The turning side of a robot arm's base joint needs a part to join the gear to the link above. With the joint's seam as zero and up as positive, the gear's output face is at 0.2 mm. It has a 16 mm centring recess 2.5 mm deep, six M4 threads on a 34 mm circle, and two 4 mm pin holes on the same circle, midway between threads. The link comes down over this part with a 72 mm bore that ends at 10.8 mm, and an end face at 1.2 mm; its twelve radial M2.5 screws lie at 7 mm and reach in to 30.3 mm from the axis. A 10 mm hollow shaft must be fixed in the centre, with cables passing through it. Torque and tilting moment each peak at 100 N m. 1,000 a year.

The screws run in two directions, axially into the gear and radially from the link, so a shallow cup suits both. Its 5.5 mm floor takes the M4 screws and its 6 mm rim the M2.5 threads, with the M4 heads inside the cup.

The torque puts 100 / (12 x 0.036) = 230 N on each radial screw, and the tilting moment up to twice that. The M4 circle is smaller, and friction alone may not hold there. The two pins can carry it all, at 100 / (2 x 0.017) = 2.9 kN each.

I turn it from 6061 aluminium and anodise it. A 71.96 mm spigot centres the link, and a thin collar, 77.6 mm across, stops it at 1.2 mm. A 15.96 mm pilot centres the flange in the gear. It also lengthens the 10 mm bore to 7.5 mm, which gives the pressed-in shaft a better hold.

The model, in FreeCAD:

```python
"""Large roll flange."""

import FreeCAD as App
import Part
from FreeCAD import Vector

FIT = 0.04
CLEAR = {2: 2.4, 2.5: 2.9, 3: 3.4, 4: 4.5, 5: 5.5}  # clearance holes
GAP, COLLAR, SPIGOT = 0.2, 1.2, 10.5  # from the seam to the gear's output face, the link's end face and the spigot's end
SINK = 0.7
PILOT = 16
PILOT_L = 2
WEB = 5.5
RIM = 6
COUNT = 6
TUBE_D = 10

D = 78  # outside of the link
LIP = 3.5  # from the seam to a rubber band that covers the link screws
BAND = 7  # that band's width; the screws lie under its middle
SCREW_COUNT = 12  # link screws
SCREW = 2.5  # thread of the link screws
DRIVE = (4, 34)  # output screws and pins: diameter, circle

BORE = D - 6
RIM_D = D - 0.4
SCREW_Z = LIP + BAND / 2
WALL = 3.5


def disc(d, z0, z1):
    return Part.makeCylinder(d / 2, z1 - z0, Vector(0, 0, z0))


def polar(shape, start, count):
    return [
        shape.rotated(Vector(0, 0, 0), Vector(0, 0, 1), start + k * 360 / count)
        for k in range(count)
    ]


def pins(top):
    """Two spring pins between the output screws carry the torque if the clamped faces slip."""
    pin = Part.makeCylinder(DRIVE[0] / 2, top, Vector(DRIVE[1] / 2, 0, 0))
    return polar(pin, 180 / COUNT, 2)


def output_holes(top):
    screw = Part.makeCylinder(CLEAR[DRIVE[0]] / 2, top, Vector(DRIVE[1] / 2, 0, 0))
    return polar(screw, 0, COUNT) + pins(top)


def flange_hub(part):
    """Adds the pilot in the gear, and cuts the hollow shaft's seat and the holes for screws and pins."""
    part = part.fuse(disc(PILOT - FIT, GAP - PILOT_L, GAP + WEB))
    return part.cut([disc(TUBE_D, -PILOT_L, SPIGOT)] + output_holes(SPIGOT))


def make_roll_flange():
    part = (
        disc(RIM_D, GAP, COLLAR)
        .fuse(disc(BORE - FIT, COLLAR, SPIGOT))
        .cut(disc(BORE - 2 * RIM, GAP + WEB, SPIGOT))
    )
    part = flange_hub(part)
    hole = Part.makeCylinder(
        SCREW / 2,
        RIM + WALL + 1.5,
        Vector(D / 2 - SINK, 0, SCREW_Z),
        Vector(-1, 0, 0),
    )
    part = part.cut(polar(hole, 180 / SCREW_COUNT, SCREW_COUNT))
    return part.removeSplitter()


result = make_roll_flange()
Part.show(result)
```
